- Centres a motor's rear bearing in its 316 housing and carries the encoder. It goes in and out with the rotor.
- Datum: the housing's shoulder, z = 0, positive to the rear.
- Housing: 55 mm bore ahead of z = 0, 70.4 mm behind. Four M4 holes on a 63 mm circle, at 45°; a 3 mm dowel at 26°.
- Bearing: 28 × 8, rear face at z = −3. A cap with three M3 screws on a 34 mm circle enters 2 mm to hold it.
- Encoder: two M3 screws on a 46 mm circle, at 135° and 315°. Plug bracket: one M3 at x 23.4, y 10.
- Leads pass at 90° and 270°, outside radius 20, in bundles up to 22 mm wide.
- An earth lug, 7 mm wide, is screwed to the housing's shoulder at 102° on the 63 mm circle. Its barrel hangs forward at radius 25. The carrier must clear both.
- Loads: 82 N sideways, 270 N rearward.
- It may sit tight after years of service.
- Dry, about 100 °C; 1,000 a year.

The bearing must stay on the housing's axis, hot or cold. A stainless carrier grows like the 316 round it. Nothing here is washed, so free-cutting 303 will do.

Spigot and bearing seat are turned in one chucking and then ground. The spigot is 54.97 mm across and 13 mm long; the seat is 28.01 mm. The seat is 10 mm deep, 8 for the bearing and 2 for the cap. Behind it the opening narrows to 24 mm, and that shoulder takes the 270 N push.

A flange, 70 mm across and 5 mm thick, bolts to the housing's shoulder. Two notches, 24 mm wide with their floors at radius 20, let the leads through. Their edges are broken by 0.4 mm to spare the insulation.

If the spigot sticks, two of the carrier's own M4 screws go into threads at 0° and 180° and push on the housing's shoulder.

CAD program (CadQuery, mm):

```python
"""Bearing carrier. Holds the rear bearing, and the encoder on its back; z = 0 lies on the housing's shoulder. It goes in and comes out with the rotor."""

import cadquery as cq
from math import cos, radians, sin, tan

bolt_circle, bolt_count, bolt_angle = 63, 4, 45
pitch = {3: 0.5, 4: 0.7, 5: 0.8}
tap_drill = {d: round(d - p, 1) for d, p in pitch.items()}
bearing_d = 28
bearing_w = 8
bearing_seat_d = bearing_d + 0.01  # H6
rear_bearing_at = 141
lead_room_d = 55
shoulder_at = 152
carrier_thread = 4
dowel_angle = 26
dowel_d = 3
carrier_d, carrier_t, carrier_spigot_len, carrier_eye_d = 70, 5, 13, 24
cap_d = 40
cap_circle = 34
cap_screws = 3
way_w, way_floor, way_r, way_edge = 24, cap_d / 2, 4.5, 0.4  # the two notches for the leads
small_thread = 3
small_tap_depth = 7
tether_circle = 46
tether_angle = 135
bracket_screw_spot, bracket_tap_depth = (23.4, 10), 5


def polar(r, angle):
    return r * cos(radians(angle)), r * sin(radians(angle))


bolt_spots = [polar(bolt_circle / 2, bolt_angle + k * 360 / bolt_count) for k in range(bolt_count)]
dowel_spot = polar(bolt_circle / 2, dowel_angle)
jacking_spots = [polar(bolt_circle / 2, a) for a in (0, 180)]
cap_spots = [polar(cap_circle / 2, k * 360 / cap_screws) for k in range(cap_screws)]
tether_spots = [polar(tether_circle / 2, tether_angle + a) for a in (0, 180)]


def section(*points):
    """The half section of a turned piece."""
    outline = [(d / 2, z) for d, z, *_ in points]
    half = cq.Sketch().polygon([*outline, outline[0]])
    for d, z, size in (p for p in points if len(p) == 3):
        corner = half.reset().vertices(cq.selectors.NearestToPointSelector((d / 2, z, 0)))
        half = corner.fillet(size) if size > 0 else corner.chamfer(-size)
    return half.reset()


def drilled_depth(thread, depth):
    return depth + 3 * pitch[thread]


def point(d):
    """The height of a 118 degree drill's point."""
    return d / 2 / tan(radians(59))


def tapped_hole(thread, depth):
    """A blind tapped hole that goes down from z = 0, with its countersink, run-out and drill point."""
    core, end = tap_drill[thread], drilled_depth(thread, depth)
    half = section((0, 0), (thread + 0.4, 0), (thread, -0.2), (thread, -depth), (core, -depth), (core, -end), (0, -end - point(core)))
    return cq.Workplane("XZ").placeSketch(half).revolve(360, (0, 0), (0, 1))


carrier_front, carrier_seat_at = -carrier_spigot_len, rear_bearing_at + bearing_w - shoulder_at
carrier_spigot_d = lead_room_d - 0.03
carrier_outside = [(carrier_spigot_d, carrier_front, -0.8), (carrier_spigot_d, 0, 0.4), (carrier_d, 0, -0.5), (carrier_d, carrier_t, -0.3)]
carrier_inside = [(bearing_seat_d, carrier_front, -0.6), (bearing_seat_d, carrier_seat_at, 0.2), (carrier_eye_d, carrier_seat_at), (carrier_eye_d, carrier_t, -0.5)]
carrier_clearance, carrier_dowel_hole = 4.5, dowel_d + 0.1

carrier = cq.Workplane("XZ").placeSketch(section(*carrier_outside, *carrier_inside[::-1])).revolve(360, (0, 0), (0, 1))

# Notches for the cable's cores and the earth lug, and for the stator's leads, with broken edges
way_at = way_floor + way_w / 2
notches = cq.Sketch().push([(0, way_at), (0, -way_at)]).rect(way_w, way_w).reset().vertices().fillet(way_r).reset()
carrier = carrier.cut(cq.Workplane("XY").placeSketch(notches).extrude(carrier_spigot_len, both=True))
for plane in (
    cq.Plane((0, 0, carrier_t - way_edge), (1, 0, 0), (0, 0, 1)),
    cq.Plane((0, 0, carrier_front + way_edge), (1, 0, 0), (0, 0, -1)),
):
    carrier = carrier.cut(cq.Workplane(plane).placeSketch(notches).extrude(way_edge, taper=-45))

carrier = (
    carrier.faces(">Z").workplane(origin=(0, 0, carrier_t))
    .pushPoints(bolt_spots).hole(carrier_clearance)
    .pushPoints([dowel_spot]).hole(carrier_dowel_hole)
    # Two of its own screws jack it out by these threads
    .pushPoints(jacking_spots).cskHole(carrier_thread, carrier_thread + 0.4, 90)
)

small_hole = tapped_hole(small_thread, small_tap_depth)
for spot in tether_spots:
    carrier = carrier.cut(small_hole.translate((*spot, carrier_t)))
for spot in cap_spots:
    carrier = carrier.cut(small_hole.rotate((0, 0, 0), (1, 0, 0), 180).translate((*spot, carrier_front)))
carrier = carrier.cut(tapped_hole(small_thread, bracket_tap_depth).translate((*bracket_screw_spot, carrier_t)))

result = carrier
```
